If our robot's base axis overruns, a steel block slides along a curved track in the cast base and must be brought to rest at the track's end. Design what it hits. The worst case is 7.1 kJ, once; the piece is then thrown away and replaced, so keep it cheap.

The track runs from 228 to 300 mm radius and is 47 mm high from floor to lid. Its end wall is flat and upright. The last 24 mm before that wall is a ledge 5 mm above the floor, which the lid leaves open, with an M6 thread 12 mm from the wall, on a line square to the wall and 270 mm from the axis. An overrun begins with the block's face parallel to the wall and 100 mm from it. The ledge also stops the block, whose outer corner gets there first as the block turns, so 64 mm on that line is all the stroke there is. The block's flat face covers radii 250 to 299 and nearly the full height. Coolant gets in. 600 a year.

Stopping 7.1 kJ in 64 mm takes at least 111 kN on average. A soft steel tube that folds up endwise holds a fairly even force and doesn't spring back.

I use annealed S235 tube, 35 × 3.5 mm. Its section is π × 31.5 × 3.5 = 346 mm², and at a flow stress of about 360 MPa it folds at 125 kN. Over 64 mm that takes up 8.0 kJ. The flow stress is an estimate, and below about 320 MPa the tube falls short, so one tube should be crushed in a press first.

The length is 100 mm, which leaves 36 mm for the folded metal, and 32 mm on its outer side. One 6.6 mm cross hole, 12 mm from the end, takes a long M6 screw into the ledge. With its 6 mm head on top, the tube reaches 41 mm above the ledge, 1 mm below the lid's level. The tube is sawn, drilled and painted.

The model, in FreeCAD:

```python
"""Stop buffer. Its axis is z, from mid-length toward the track's end wall; x points up."""

import FreeCAD as App
import Part
from FreeCAD import Vector

PX = Vector(1, 0, 0)
CLEAR = {3: 3.4, 4: 4.5, 5: 5.5, 6: 6.6, 8: 9, 10: 11, 12: 13.5, 16: 17.5}

BUFFER_D = 35
BUFFER_WALL = 3.5
BUFFER_L = 100
LEDGE_L = 24


def tube(d, start, end, bore):
    base = Vector(0, 0, start)
    outer = Part.makeCylinder(d / 2, end - start, base)
    return outer.cut(Part.makeCylinder(bore / 2, end - start, base))


part = tube(BUFFER_D, -BUFFER_L / 2, BUFFER_L / 2, BUFFER_D - 2 * BUFFER_WALL)
BUFFER_HOLE = Part.makeCylinder(
    CLEAR[6] / 2, BUFFER_D + 2, Vector(-BUFFER_D / 2 - 1, 0, (BUFFER_L - LEDGE_L) / 2), PX
)

result = part.cut(BUFFER_HOLE)
Part.show(result)
```
